Design the shelf that carries a computer and a power board above the battery in a small delivery robot.

Datum: the middle of the four posts it stands on; x across, y to the rear.

- Posts: tops 90 mm above the floor plate, on 176 × 150 mm, tapped M4.
- Computer: flange 130 × 100 mm, M3 holes on 120 × 80 mm, centred at x = −68.
- Power board: 120 × 170 mm, holes on 110 × 160 mm, centred at x = 66. It needs at least 7 mm of air below.
- Both units weigh up to 1 kg together, and are exchanged from above with the shelf in place.
- Caster brackets under the rear corners reach 78.4 mm above the floor plate.
- Room in plan: 300 × 210 mm.
- It rides over 10 mm steps, indoors.
- Yearly need: 300.

Side by side, the two units span from x = −133 to 126, and the board is 170 mm deep. A sheet of 270 × 193 mm holds both. Galvanised steel 1.52 mm thick, laser-cut and bent twice, is enough for 10 N.

The front and rear edges are turned down by 9 mm to stiffen the shelf along its length against jolts. They cannot go much deeper: the shelf's underside lies 90 mm above the plate and the caster brackets reach 78.4 mm, so 2.6 mm is left below the edges.

Nobody can reach a nut underneath once the shelf is fitted. All eight unit holes are therefore 4.2 mm, for clinch parts: nuts under the computer and 12 mm standoffs under the board. Every screw then turns from above. The four post holes are 4.5 mm for M4. Two of them lie under the board, and an M4 button head is 2.2 mm high. Standoffs of 10 mm, whose length includes the sheet, would leave 8.5 mm of air above the sheet but only 6.3 mm over the heads, 0.7 mm less than the board needs. The 12 mm ones leave 10.5 mm above the sheet and 8.3 mm over the heads.

CAD program (CadQuery, mm):

```python
"""Electronics shelf."""

import cadquery as cq

THIN = 1.52
CLEAR = {3: 3.4, 4: 4.5, 5: 5.5, 6: 6.6, 8: 9}  # clearance holes by screw
CLINCH = {3: (4.2, 6.3, 1.5), 5: (6.4, 8.7, 2)}  # clinch nuts by screw: hole, body, height
SHELF = (270, 190)
SHELF_LIP = 9
SHELF_SPACERS = (176, 150)
COMPUTER_X = -68
COMPUTER_SCREWS = (120, 80)
BOARD_X = 66
BOARD_SCREWS = (110, 160)  # for 12 mm clinch standoffs, which lift the board clear of two post screws' heads
BEND = 1.6  # inside radius

inside = (
    cq.Workplane("XY", origin=(0, 0, -SHELF_LIP))
    .box(SHELF[0], SHELF[1], SHELF_LIP, centered=(True, True, False))
    .edges("|X and >Z")
    .fillet(BEND)
)
shelf = (
    cq.Workplane("XY", origin=(0, 0, -SHELF_LIP))
    .box(SHELF[0], SHELF[1] + 2 * THIN, SHELF_LIP + THIN, centered=(True, True, False))
    .edges("|X and >Z")
    .fillet(BEND + THIN)
    .cut(inside)
)

for d, pattern, x in (
    (CLEAR[4], SHELF_SPACERS, 0),
    (CLINCH[3][0], COMPUTER_SCREWS, COMPUTER_X),
    (CLINCH[3][0], BOARD_SCREWS, BOARD_X),
):
    shelf = (
        shelf.copyWorkplane(cq.Workplane("XY", origin=(x, 0, THIN)))
        .rarray(*pattern, 2, 2)
        .hole(d)
    )

result = shelf
```
